Please design the piece that holds a calligraphy brush on a robot's tool face. Visitors watch it closely, so it should be black and tidy.

The tool face, z = 0, has a Ø31.5 recess 6 mm deep, four M6 threads on Ø50 and a 6 mm locating hole on the same circle, midway between two threads. The head of a bought diamond pin, relieved toward the axis, goes into that hole; its 6 mm press-fit shank, 6 mm long, sits in this piece. The brush lies on the axis. Its bamboo handle is about 9 mm thick, varies from brush to brush, and spans z = 20 to 90. A soft silicone sleeve, 16.3 mm outside, 8.6 mm inside and 30 mm long, goes round it from z = 39 to 69.

The handle must not crack or turn when the brush is twirled, and staff change brushes with one key. 1,500 a year.

One key has to squeeze a soft sleeve evenly, so I use a tube with a loose cap. Both are turned as one piece from 6061-T6, slit apart, tumbled and painted black. The spigot, the face round it, the pin's hole and the M4 threads are masked: the spigot has only 0.04 mm of play in the recess, less than a coat of paint takes up.

A 3 mm spigot centres it in the recess, and the pressed-in pin only sets its angle. The Ø63 flange is 10.5 mm thick, with M6 heads sunk 6.5 mm. The barrel is Ø35, about 2 mm clear of those counterbores.

The bore is 16 mm, a little under the sleeve, so both halves bear on the sleeve before the slit shuts. A 2 mm slit runs through both walls from z = 27 to the end, and a 1.5 mm cross slit at its foot frees one half of the barrel from the flange, as a loose cap. Without the cross slit the halves would be held at their foot and would close only at the tip. Two M4 x 16 screws at z = 50, near the sleeve's middle, draw the cap in with the same key. They lie 12.5 mm to either side of the axis, which leaves about 2 mm of metal beside the bore. The cap is thus a second piece, and needs its own line in the parts list. The model below cuts both from one blank; its result is the fixed half with the flange, and the other piece is named cap.

A slit through one wall only, with a single screw, would hardly squeeze the sleeve. The barrel's wall is 9.5 mm thick: even if the flange didn't hold its back half, 4 kN from the screw would close the slit by less than 0.5 mm and take only about 0.15 mm off the bore, so an 8 mm handle would stay loose. The loose cap can come in by the slit's whole 2 mm. It moves the handle off the axis by half its travel, so by up to 1 mm, which the robot's tool setting must allow for. The key must slip at 0.3 N m: each screw then pulls with about 0.4 kN, and the cap presses the 16 by 25 mm of sleeve under it with about 2 MPa. Even at a friction of 0.2 this holds an 8 mm handle against over 0.5 N m, far more than twirling a brush takes. At 4 kN a screw it would be 20 MPa, which can crack bamboo. A slackened cap no longer holds the sleeve, so the sleeve is glued into the fixed half with silicone.

The part in FreeCAD (millimetres):

```python
"""Brush holder, and the loose cap that is cut from the same blank."""

import math
import FreeCAD as App
import Part
from FreeCAD import Vector

ISO_RIM, ISO_RECESS, ISO_CIRCLE, ISO_PIN = 63, 31.5, 50, 6
PIN_SHANK = 6
HOLDER_FLANGE, HOLDER_D, HOLDER_LENGTH = 10.5, 35, 64
HOLDER_CROSS_SLIT, LONG_SLIT, CLAMP_Y, CLAMP_Z = 27, 2, 12.5, 50
HOLDER_BORE = 16
DOWEL_PRESS = 0.03
FIT = 0.02  # play on the radius at pilots and bonded seats


def circle(radius, angles, z=0):
    return [Vector(radius * math.cos(math.radians(a)), radius * math.sin(math.radians(a)), z) for a in angles]


def chamfered(profile):
    """A profile's corners; a third number at a corner is its chamfer."""
    points = []
    for before, p, after in zip(profile[-1:] + profile[:-1], profile, profile[1:] + profile[:1]):
        toward = lambda q: tuple(p[k] + (q[k] - p[k]) * p[2] / math.dist(p[:2], q[:2]) for k in (0, 1))
        points += [toward(before), toward(after)] if len(p) == 3 else [p]
    return points


def turned(profile):
    """A profile of (radius, z), revolved about z."""
    points = [Vector(r, 0, z) for r, z in chamfered(profile)]
    face = Part.Face(Part.makePolygon(points + points[:1]))
    return face.revolve(Vector(0, 0, 0), Vector(0, 0, 1), 360)


HOLDER = [(HOLDER_BORE / 2, -3, 0.3), (ISO_RECESS / 2 - FIT, -3, 0.5), (ISO_RECESS / 2 - FIT, 0), (ISO_RIM / 2, 0, 0.5), (ISO_RIM / 2, HOLDER_FLANGE, 0.5),
          (HOLDER_D / 2, HOLDER_FLANGE), (HOLDER_D / 2, HOLDER_LENGTH, 1), (HOLDER_BORE / 2, HOLDER_LENGTH, 1)]
ISO_ANGLES, ISO_PIN_ANGLE = range(45, 360, 90), 180
CLAMPS = [Vector(0, y, CLAMP_Z) for y in (CLAMP_Y, -CLAMP_Y)]  # the heads lie in the cap, the threads in the fixed half


def holder_holes():
    """What drills, reamers and taps take away for these holes."""
    down, up = Vector(0, 0, -1), Vector(0, 0, 1)
    cutters = []
    for at in circle(ISO_CIRCLE / 2, ISO_ANGLES, HOLDER_FLANGE):
        cutters.append(Part.makeCylinder(6.6 / 2, HOLDER_FLANGE + 1, at, down))
        cutters.append(Part.makeCylinder(10.5 / 2, 6.5 + 0.2, at + Vector(0, 0, 0.2), down))
    for at in circle(ISO_CIRCLE / 2, [ISO_PIN_ANGLE]):
        r = (ISO_PIN - DOWEL_PRESS) / 2
        start = at - Vector(0, 0, 0.2)
        cutters.append(Part.makeCylinder(r, PIN_SHANK + 0.2, start, up))
        cutters.append(Part.makeCylinder(r - 0.1, PIN_SHANK + 0.5 + 0.2, start, up))
    for at in CLAMPS:
        cutters.append(Part.makeCylinder(4 / 2, 14.5, at, Vector(-1, 0, 0)))
    return cutters


holder = turned(HOLDER)
for cutter in holder_holes():
    holder = holder.cut(cutter)

# the long slit is as wide as its cutter; it parts the cap from the fixed half, and the cap goes with it
slits_and_cap = Part.makeBox(HOLDER_D + LONG_SLIT / 2, 2 * HOLDER_D, HOLDER_LENGTH,
                             Vector(-LONG_SLIT / 2, -HOLDER_D, HOLDER_CROSS_SLIT))
fixed_half = holder.cut(slits_and_cap).removeSplitter()

result = fixed_half
Part.show(result)
```
